- Guides a 40.0 to 40.6 mm ball between two throwing wheels, and carries both wheel units, about 0.6 kg in all.
- Datum: barrel axis; s runs from the tilt pivot toward the muzzle.
- Turns by hand, 90° each way, in a ring with a 50.05 mm bore from s = 11.2 to 28.
- Two fixed screws in the ring, at s = 20 and 28° to each side of the bottom, end in 3.5 mm dogs at radius 23.7. They must hold the barrel in and stop its turn. A clamping screw sits between them.
- Wheels: 52 mm diameter, 16 wide, at s = 85, axes 45 mm above and below. Guards reach s = 120.
- Wheel units: saddles for a 50 mm tube, M4 screws from both sides at s = 60 and 88.
- A spring leaf, 7 mm wide, is screwed on top at s = 37 with M3; its tongue enters the ball's way from s = 47.
- 6,000 a year.

Ring and ball fix the tube: 50 mm outside and 42 inside, which leaves the largest ball 1.4 mm of play. It is turned from 6061-T6 tube, because the outside must be round and smooth to roll in the ring. Aluminium can gall on aluminium, so wear in the ring must be tested.

A groove 5.2 mm wide and 47 mm in diameter takes the two dogs, so they hold the barrel endways at any roll. Two 3 mm pins pressed into the groove, 126° to each side of the bottom, meet the dogs at 90° of roll. The groove leaves 2.5 mm of wall; the wheel units' weight stresses it by less than 1 MPa.

Slots of 19 × 38 mm let the wheels in. That leaves 1.5 mm at each side and 2.4 mm at each end of the wheel. A flat and a narrow slot on top seat the leaf. The 4 mm wall gives the M4 screws their thread. The muzzle ends at s = 124, just past the guards.

CAD program (CadQuery, mm):

```python
"""Barrel."""

from math import asin, atan2, cos, degrees, radians, sin
import cadquery as cq

DOWEL_FIT = 0.02  # holes for m6 dowels are reamed so much under size
BALL_BORE = 42
LEAF_HEEL = 5
LEAF_FOOT = 10
ROLL_RANGE = 90
BARREL_D, BARREL_REAR, MUZZLE, GROOVE_S, GROOVE_W, GROOVE_D = 50, 11.5, 124, 20, 5.2, 47
KEEPER_ANGLE = 28
KEEPER_DOG = (3.5, 2.5)
WHEEL_S = 85
WHEEL_SLOT, LEAF_S, LEAF_SLOT_W, LEAF_FLAT = (19, 38), 37, 8, 24.7
CARRIER_SCREW_S = (60, 88)


def pocket(s0, s1, width, y0):
    """A cutter with round corners, from s0 to s1 along the barrel and from y0 outwards."""
    return (
        cq.Workplane("ZX", origin=(0, y0, 0))
        .center((s0 + s1) / 2, 0)
        .rect(s1 - s0, width)
        .extrude(BARREL_D - y0)
        .edges("|Y")
        .fillet(3.5)
    )


KEEPER_TIP = GROOVE_D / 2 + 0.2
ROLL_STOP_ANGLE = KEEPER_ANGLE + ROLL_RANGE + degrees(atan2(KEEPER_DOG[0] / 2, KEEPER_TIP) + asin(1.5 / KEEPER_TIP))
ROLL_STOPS = [-90 + side * ROLL_STOP_ANGLE for side in (-1, 1)]


def make_barrel():
    """Two slots let the wheels in. Two fixed keepers run in the groove: they hold the barrel in its ring and meet its stop pins.
    The lock screw between them only clamps it."""
    near, far = GROOVE_S - GROOVE_W / 2, GROOVE_S + GROOVE_W / 2
    profile = [
        (BALL_BORE / 2, BARREL_REAR),
        (BARREL_D / 2 - 0.5, BARREL_REAR),
        (BARREL_D / 2, BARREL_REAR + 0.5),
        (BARREL_D / 2, near),
        (GROOVE_D / 2, near),
        (GROOVE_D / 2, far),
        (BARREL_D / 2, far),
        (BARREL_D / 2, MUZZLE - 0.6),
        (BARREL_D / 2 - 0.6, MUZZLE),
        (BALL_BORE / 2 + 0.5, MUZZLE),
        (BALL_BORE / 2, MUZZLE - 0.5),
    ]
    barrel = cq.Workplane("XZ").polyline(profile).close().revolve(360, (0, 0, 0), (0, 1, 0))

    width, length = WHEEL_SLOT
    barrel = (
        barrel
        .cut(pocket(WHEEL_S - length / 2, WHEEL_S + length / 2, width, -BARREL_D))
        .cut(pocket(LEAF_S + LEAF_FOOT - 3.5, WHEEL_S, LEAF_SLOT_W, 0))
        .cut(pocket(LEAF_S - LEAF_HEEL - 3, WHEEL_S, 10, LEAF_FLAT))
        .cut(cq.Workplane("ZX").center(LEAF_S, 0).circle(3 / 2).extrude(BARREL_D))
        .cut(
            cq.Workplane("YZ")
            .pushPoints([(0, s) for s in CARRIER_SCREW_S])
            .circle(4 / 2)
            .extrude(BARREL_D, both=True)
        )
    )
    for angle in ROLL_STOPS:
        outward = (cos(radians(angle)), sin(radians(angle)), 0)
        stop = (
            cq.Workplane(cq.Plane(origin=(0, 0, GROOVE_S), xDir=(0, 0, 1), normal=outward))
            .workplane(offset=18)
            .circle((3 - DOWEL_FIT) / 2)
            .extrude(BARREL_D - 18)
        )
        barrel = barrel.cut(stop)
    return barrel


result = make_barrel()
```
